In a ratchet strap buckle, this piece joins the winding spindle to the hook's bolt and carries 25 kN between them, outdoors on a truck. Measured from the axis of the 22 mm spindle, the 12 mm bolt lies 82.5 mm ahead and 12 mm below; a sleeve 53.2 mm long turns on it, and the bolt's shank is 60 mm long. A 4.5 mm thick holding pawl slides on both sides along a ray 15° below the forward line, between 20 and 51 mm out, and its spring needs a seat at 56.5 mm. The pawl's 7 mm wide tail runs through spring and seat, and the 1 mm high dimples on its upper face must pass the slots it slides in when it is put in. The handle carries a 2.5 mm drive pawl round the spindle, on a ray 17° above the handle's own line: it must latch at 0°, stop at 138° and latch again at 172°, there clear of ratchet teeth of 24 mm radius. The strap, 50 mm wide, winds up to a 27 mm radius. 100,000 are needed a year.

Two bearings, two bolt holes and a spring seat in fixed relation suit one folded U. I stamp it from 3 mm C45, harden it to 44 HRC and zinc plate it. Within 4 hours of plating it goes into an oven at 200 °C for 16 hours, as steel this hard can crack under load from the hydrogen that the bath leaves in it. The cheeks stand 54 mm apart and measure 60 mm outside, to match the bolt.

The eye has a radius of 12 mm round a 12.4 mm hole, which leaves 35 mm² a side: 12.5 kN gives 360 MPa. The tighter spot is the 3.6 mm web between spindle hole and pawl slot.

The cheeks' upper rims do the latching. A lug holds the drive pawl at 0°. The rim then runs at 18.5 mm, below the teeth, up to a step at 138°. Beyond it a land at 27.5 mm carries the pawl outside the teeth, to a notch at 25 mm and a horn at 172°.

The floor starts 13 mm ahead of the axis, clear of the wound strap. A tab raised from it stands square to the pawl's ray as the spring seat. All bends have a 4.5 mm inside radius.

The part in CadQuery (millimetres):

```python
"""Frame.

The origin is level with the floor's underside, midway between the cheeks; the spindle's axis runs
28 mm above it, along y. x points ahead, to the bolt. Points of a cheek are measured from the spindle's axis.
"""

import cadquery as cq
from math import cos, radians, sin, sqrt

STROKE = 138
RELEASE = 172
PLAY, SIDE_PLAY, CORNER, SLOT_CORNER = 0.2, 0.3, 1.25, 0.6
K = 0.43  # neutral fibre of a bend with a radius of 1.5 thicknesses
FRAME_T, FRAME_BEND = 3, 4.5
INNER = 54  # takes 50 mm webbing to EN 12195-2
AXIS_Z, BOLT_AT, BOLT_HOLE, EYE_R = 28, (82.5, -12), 12.4, 12
RIM_R, LAND_R, NOTCH_R, NOTCH_W, HORN_R = 18.5, 27.5, 25, 3.2, 31  # what the drive pawl meets round the spindle
LUG_R, LUG_TO, RAMP_TO, RAMP_R = 25.5, 26, 51, 27  # the lug that latches the shut handle, and its lead-in
RIM_FROM, EYE_TO, BACK, WAIST, BLEND = 8, 106, (30, -0.5), (63, -4.5), 16  # upper edge
CHIN_X = -21  # the lower edge starts behind the spindle
FLOOR_TO, FLOOR_SWEEP, FLOOR_ROUND = 59, 3, 11
FLOOR_FROM, FLOOR_HOLE_D, FLOOR_HOLE_X = 13, 10, 26  # the floor starts clear of the wound strap, and has a hole
TAB_AT, TAB_W, TAB_TOP_W, TAB_TOP, TAB_R, RELIEF = 56.5, 20, 12, 7, 3, 4
TAIL_PLAY = 1.2  # above the tail: the loaded pawl tips and bows without bearing on the tab
BULGE_AT, BULGE_R, BULGE_H = 32.4, 9, 1.5  # lets the holding pawl's dimples through the slot while its tail passes the tab
SPINDLE_D = 22
HOLD_ANGLE = -15
HOLD_T = 4.5
HOLD_SLOT = (14.8, 52)
TAIL_W = 7
DRIVE_ANGLE = 17
DRIVE_T = 2.5
CHEEK_Y = INNER / 2 + FRAME_T
FLOOR_Y = INNER / 2 - FRAME_BEND
BEND_Z = FRAME_T + FRAME_BEND
FOLD = radians(90) * (FRAME_BEND + K * FRAME_T)
RUN_OUT = FOLD + FRAME_T / 2  # in the flat, one radius leads from a cheek's lower edge to the floor's rear edge
TAB_BEND = 90 + HOLD_ANGLE
TAB_X = (TAB_AT - FRAME_BEND - (BEND_Z - AXIS_Z) * sin(radians(HOLD_ANGLE))) / cos(radians(HOLD_ANGLE))
TAB_FOOT = (BEND_Z - AXIS_Z) * cos(radians(HOLD_ANGLE)) - TAB_X * sin(radians(HOLD_ANGLE))
BEARING_D = SPINDLE_D + 2 * PLAY


def ray(r, angle, side=0):
    """The point r along a ray from the origin, and side to the left of it."""
    c, s = cos(radians(angle)), sin(radians(angle))
    return (r * c - side * s, r * s + side * c)


def round_off(sketch, points, radius):
    """Fillets the sketch at its corners nearest to these points."""
    for p in points:
        sketch.reset().vertices(cq.selectors.NearestToPointSelector(p)).fillet(radius)
    sketch.reset()


def both_sides(half):
    """An outline's corners from those on one side of the x axis."""
    return [(x, -y) for x, y in half] + half[::-1]


def run_out(part):
    """The x of the floor's rear edge, so far through the fold from the floor (0) to the cheek (1)."""
    return FLOOR_FROM - RUN_OUT + sqrt(RUN_OUT**2 - (part * FOLD) ** 2)


def cheek_outline():
    step, notch, face = DRIVE_ANGLE + STROKE, DRIVE_ANGLE + RELEASE, (DRIVE_T + PLAY) / 2
    on = lambda r, angle, side: ray(sqrt(r * r - side * side), angle, side)
    foot = BEND_Z - AXIS_Z
    relief = foot + FRAME_T / 2
    shoulder, ramp = ray(RIM_R, RIM_FROM), ray(RIM_R, RAMP_TO)
    lug = [on(RIM_R, DRIVE_ANGLE, DRIVE_T / 2 + SIDE_PLAY), on(LUG_R, DRIVE_ANGLE, DRIVE_T / 2 + SIDE_PLAY), ray(LUG_R, LUG_TO)]
    stop = [on(RIM_R, step, face), on(LAND_R, step, face)]
    latch = [on(LAND_R, notch, face - NOTCH_W), ray(NOTCH_R, notch, face - NOTCH_W), ray(NOTCH_R, notch, face), on(HORN_R, notch, face)]
    chin = [(CHIN_X, relief), (FLOOR_FROM - RUN_OUT, relief)]
    root = [(run_out(1), foot), (FLOOR_TO, foot), (FLOOR_TO, relief)]
    eye_x, eye_y = ray(EYE_R, EYE_TO)
    eye = [(BOLT_AT[0] - sqrt(EYE_R**2 - (relief - BOLT_AT[1]) ** 2), relief), (BOLT_AT[0] + eye_x, BOLT_AT[1] + eye_y)]
    outline = (
        cq.Workplane("XY")
        .moveTo(*shoulder)
        .polyline(lug, includeCurrent=True)  # shut, the drive pawl lies behind this lug
        .radiusArc(ramp, -RAMP_R)
        .threePointArc((0, RIM_R), stop[0])  # the drive pawl runs clear of this rim
        .lineTo(*stop[1])
        .radiusArc(latch[0], -LAND_R)  # and is held out of the teeth by this land
        .polyline([*latch[1:], *chin], includeCurrent=True)
        .radiusArc(root[0], RUN_OUT)
        .polyline([*root[1:], eye[0]], includeCurrent=True)
        .threePointArc((BOLT_AT[0] + EYE_R, BOLT_AT[1]), eye[1])
        .polyline([WAIST, BACK], includeCurrent=True)
        .close()
    )
    cheek = cq.Sketch().face(outline.val())
    round_off(cheek, [*lug[:2], *latch[:3]], 0.8)
    round_off(cheek, [*stop, latch[3]], 1)
    round_off(cheek, [shoulder, root[2]], CORNER)
    round_off(cheek, [lug[2], ramp, eye[0]], 2 * CORNER)
    round_off(cheek, [chin[0], WAIST, BACK], BLEND)
    return cheek


def floor_outline():
    root, side = TAB_X - RELIEF, TAB_W / 2
    half = [(FLOOR_FROM, FLOOR_Y), (FLOOR_TO, FLOOR_Y), (FLOOR_TO - FLOOR_SWEEP, side + RELIEF), (root, side + RELIEF), (root, side), (TAB_X, side)]
    floor = cq.Sketch().face(cq.Workplane("XY").polyline(both_sides(half)).close().val())
    round_off(floor, both_sides(half[2:3]), FLOOR_ROUND)
    round_off(floor, both_sides(half[3:5]), 1.5)
    return floor.push([(FLOOR_HOLE_X, 0)]).circle(FLOOR_HOLE_D / 2, mode="s").reset()


def tab_outline():
    """The spring tab, upward along x from the middle of its slot."""
    half = [(TAB_FOOT, TAB_W / 2), (0, TAB_W / 2), (TAB_TOP, TAB_TOP_W / 2)]
    tab = cq.Sketch().face(cq.Workplane("XY").polyline(both_sides(half)).close().val())
    round_off(tab, both_sides(half[1:]), TAB_R)
    return tab


def tab_slot():
    return (
        cq.Sketch()
        .push([((TAIL_PLAY - 2 * PLAY) / 2, 0)])
        .rect(HOLD_T + TAIL_PLAY + 2 * PLAY, TAIL_W + 2 * SIDE_PLAY)
        .reset()
        .vertices()
        .fillet(SLOT_CORNER)
        .reset()
    )


hold_x, hold_z = ray(1, HOLD_ANGLE)

# cheek
cheek_origin = (0, -INNER / 2, AXIS_Z)
cheek = cq.Workplane("XZ", origin=cheek_origin).placeSketch(cheek_outline()).extrude(FRAME_T)
holes = (
    cq.Workplane("XZ", origin=cheek_origin)
    .circle(BEARING_D / 2)
    .moveTo(*BOLT_AT)
    .circle(BOLT_HOLE / 2)
    .extrude(FRAME_T)
)
hold_plane = cq.Plane(origin=cheek_origin, xDir=(hold_x, 0, hold_z), normal=(0, -1, 0))
slot = (
    cq.Workplane(hold_plane)
    .moveTo(sum(HOLD_SLOT) / 2, 0)
    .slot2D(HOLD_SLOT[1] - HOLD_SLOT[0], HOLD_T + 2 * PLAY)
    .extrude(FRAME_T)
)
bulge_top = HOLD_T / 2 + PLAY + BULGE_H
bulge_half = sqrt(BULGE_R**2 - (bulge_top - BULGE_R) ** 2)
bulge = (
    cq.Workplane(hold_plane)
    .moveTo(BULGE_AT - bulge_half, 0)
    .threePointArc((BULGE_AT, bulge_top), (BULGE_AT + bulge_half, 0))
    .close()
    .extrude(FRAME_T)
)
cheek = cheek.cut(holes).cut(slot).cut(bulge)

# fold between cheek and floor
fold = (
    cq.Workplane("XY", origin=(0, -FLOOR_Y, BEND_Z))
    .moveTo(0, FLOOR_Y - CHEEK_Y)
    .rect(FLOOR_TO, FRAME_T, centered=False)
    .revolve(90, (0, 0, 0), (1, 0, 0))
)
sections = []
for angle in range(0, 91, 15):  # the rear edge runs out through the fold
    plane = cq.Plane(
        origin=(0, -FLOOR_Y, BEND_Z),
        xDir=(1, 0, 0),
        normal=(0, -sin(radians(angle)), cos(radians(angle))),
    )
    section = (
        cq.Workplane(plane)
        .moveTo(run_out(1 - angle / 90) - FLOOR_FROM, -FRAME_BEND - FRAME_T / 2)
        .rect(2 * FLOOR_FROM, 2 * FRAME_T)
    )
    sections.append(section.val())
fold = fold.cut(cq.Workplane(obj=cq.Solid.makeLoft(sections)))

# floor
floor = cq.Workplane("XY").placeSketch(floor_outline()).extrude(FRAME_T)

# spring tab
tab_bend = (
    cq.Workplane("YZ", origin=(TAB_X, 0, 0))
    .moveTo(0, FRAME_T / 2)
    .rect(TAB_W, FRAME_T)
    .revolve(TAB_BEND, (0, BEND_Z, 0), (-1, BEND_Z, 0))
)
tab_plane = cq.Plane(
    origin=(TAB_AT * hold_x, 0, AXIS_Z + TAB_AT * hold_z),
    xDir=(-hold_z, 0, hold_x),
    normal=(hold_x, 0, hold_z),
)
tab = (
    cq.Workplane(tab_plane)
    .placeSketch(tab_outline())
    .extrude(FRAME_T)
    .cut(cq.Workplane(tab_plane).placeSketch(tab_slot()).extrude(FRAME_T))
)

frame = fold.union(cheek).mirror("XZ", union=True)
frame = frame.union(floor).union(tab_bend).union(tab)

result = frame
```
